A robot figure's torso is a bowl under its ball head, and its rear half must come off by hand tool to reach the arms' plugs. Heights count from the bowl's floor, depths from the head's axis. The front half ends at the axis with half widths of 36 at the floor, 100 at 25, 145 at 85 and 169 at 149. The head is a ball of radius 320 centred at 415, open below 136. A steel plate stands 86 behind the axis, with M4 threads at 112 high, 44 either side. From it a 60 mm square neck, centred at 67 high, drops backward at 45 degrees; a tongue of the front half, 64 wide, fills the space below it. Two light rings, 148 across, sit 112 out, 32 forward and 64 high, facing outward, 12 degrees forward and 36 down, and overlap the rear half. An arm passes through each ring's 126 bore, and a ring of lamps, 140 across and 2 thick, lies behind it. The rear half carries only itself. One per kiosk, 100 a year.

The shell must slide straight back past a neck that is already in place. So a slot 65 mm wide, open toward the front, runs from the floor up to just above the neck. It leaves 0.5 on each side of the front half's tongue and 2.5 beside the neck.

A double-curved skin at 100 a year suits sintered PA12, filled and painted, with no tool to pay for. The wall is 2.4 mm at the sides and thins to 2.2 at the back. The edge starts 0.5 behind the axis, and the top is cut to a ball of radius 321, so the head has 1 mm of air.

Two screws hold it. The steel plate lies some 75 mm inside the skin, so two 12 mm tubes reach in to it. Each is bored 8 for the screw's head and the key, and ends in a 5 mm floor under the head. The skin carries the rear part of each light's flat seat, with a recess 2.5 deep for the lamps behind the ring.

The part in CadQuery (millimetres):

```python
"""Back shell. Z is up and Y points backward. The origin lies 81 above the bowl's floor and 2.3 in front of the head's axis."""

import math
import cadquery as cq

CLEAR = {2.5: 2.9, 3: 3.4, 4: 4.5, 5: 5.5, 6: 6.6, 8: 9}
SIDE = {"left": -1, "right": 1}
ROOT = (170, 262, 1440)  # on the right arm's axis, ROOT_HEIGHT from its foot
ROOT_HEIGHT, ROOT_YAW, ROOT_DIP = 150, 14, 10


def polar(radius, angle):
    return radius * math.cos(math.radians(angle)), radius * math.sin(math.radians(angle))


HEAD = (0, 300, 1800)
HEAD_R = 320
TORSO = [(1385, 36, 70), (1392, 70, 112), (1410, 100, 145), (1443, 128, 163), (1470, 145, 167), (1500, 160, 168), (1534, 169, 169)]  # z, half width, half depth
TORSO_WALL = 2.4
LIGHT_SEAT = 10
LIGHT_AT = (112, 268, 1449)
LIGHT_NORMAL = (0.79, -0.17, -0.59)
LIGHT_D = 148
LIGHT_BORE = 126
POST_Y = 480
POST_W = 60
POST_KNEE = 1358
BLOCK_Y = (-58, 80)
HEAD_PLATE = (104, 8)
BACK_SCREWS = [(-44, 31), (44, 31)]


def turned(*corners):
    """A turned piece, from the corners (diameter, z) of its half section."""
    return cq.Workplane("XZ").polyline([(d / 2, z) for d, z in corners]).close().revolve(360, (0, 0), (0, 1))


def oval(z, a, b):
    """A smooth closed section with half axes a and b."""
    points = []
    for k in range(24):
        c, s = polar(1, 15 * k)
        points.append(cq.Vector(a * c, HEAD_Y + b * s, z))
    return cq.Wire.assembleEdges([cq.Edge.makeSpline(points, periodic=True, parameters=list(range(25)))])


def rod(points, d, depth, plane, offset=0):
    """Round bars that stand on a plane, or at an offset above it."""
    return cq.Workplane(plane).workplane(offset=offset).pushPoints(points).circle(d / 2).extrude(depth)


def bearing(azimuth, elevation):
    (across, up), (front, right) = polar(1, elevation), polar(1, azimuth)
    return cq.Vector(right * across, -front * across, up)


ARM_FOOT = cq.Vector(*ROOT) - bearing(90 - ROOT_YAW, -ROOT_DIP) * ROOT_HEIGHT
CHEST = cq.Vector(0, ARM_FOOT.y, ARM_FOOT.z)  # between the arms' feet
HEAD_Y = HEAD[1] - CHEST.y
NECK_RUN = POST_Y - CHEST.y - BLOCK_Y[1] - HEAD_PLATE[1]
NECK_Z = POST_KNEE + NECK_RUN - CHEST.z


def light_seat(side):
    s = SIDE[side]
    normal = cq.Vector(s * LIGHT_NORMAL[0], *LIGHT_NORMAL[1:])
    origin = cq.Vector(s * LIGHT_AT[0], *LIGHT_AT[1:]) - CHEST
    return cq.Location(cq.Plane(origin, xDir=cq.Vector(0, 0, 1).cross(normal), normal=normal))


def torso_body(wall=0):
    sections = []
    for k, (z, a, b) in enumerate(TORSO):
        below, above = TORSO[max(k - 1, 0)], TORSO[min(k + 1, len(TORSO) - 1)]
        inward, upward = polar(wall, math.degrees(math.atan2(above[1] - below[1], above[0] - below[0])))
        sections.append(oval(z + upward - CHEST.z, a - inward, b - inward))
    return cq.Workplane(obj=cq.Solid.makeLoft(sections))


def torso_shell():
    """The whole skin, with a flat seat for each light ring, before it is parted."""
    head = cq.Workplane(origin=(0, HEAD_Y, HEAD[2] - CHEST.z)).sphere(HEAD_R + 1, direct=(0, -1, 0))
    shell = torso_body().cut(torso_body(TORSO_WALL)).cut(head)
    ring = turned((0, 0), (LIGHT_D, 0), (LIGHT_D, -LIGHT_SEAT), (0, -LIGHT_SEAT)).val()
    opening = turned((0, -LIGHT_SEAT - 12), (LIGHT_BORE, -LIGHT_SEAT - 12), (LIGHT_BORE, -2.5), (LIGHT_D - 6, -2.5), (LIGHT_D - 6, 0), (LIGHT_D + 30, 0),
                     (LIGHT_D + 30, 40), (0, 40)).val()
    for side in SIDE:
        seat = light_seat(side)
        shell = shell.union(cq.Workplane(obj=ring.moved(seat))).cut(cq.Workplane(obj=opening.moved(seat)))
    return shell


def neck_slot(gap, behind):
    """The slot in the back shell, from the parting to one face of the neck."""
    reach = BLOCK_Y[1] + HEAD_PLATE[1] + NECK_Z + behind * (POST_W / 2 + 2) * math.sqrt(2)
    return (
        cq.Workplane("YZ")
        .polyline([(-10, -100), (reach + 100, -100), (reach + 10, -10), (-10, -10)])
        .close()
        .extrude(POST_W / 2 + 2 + gap, both=True)
    )


def make_back_shell():
    plate = cq.Plane(origin=(0, BLOCK_Y[1] + HEAD_PLATE[1], 0), xDir=(-1, 0, 0), normal=(0, 1, 0))  # its Y is up
    front = HEAD_Y + 0.5
    back_half = cq.Workplane(origin=(-200, front, -100)).box(400, 200 - front, 200, centered=False)
    bosses = rod(BACK_SCREWS, 12, 100, plate).intersect(torso_body(TORSO_WALL / 2))
    return (
        torso_shell()
        .intersect(back_half)
        .cut(neck_slot(0.5, 1))
        .union(bosses)
        .cut(rod(BACK_SCREWS, CLEAR[4], 5, plate))
        .cut(rod(BACK_SCREWS, 8, 100, plate, offset=5))
    )


result = make_back_shell()
```
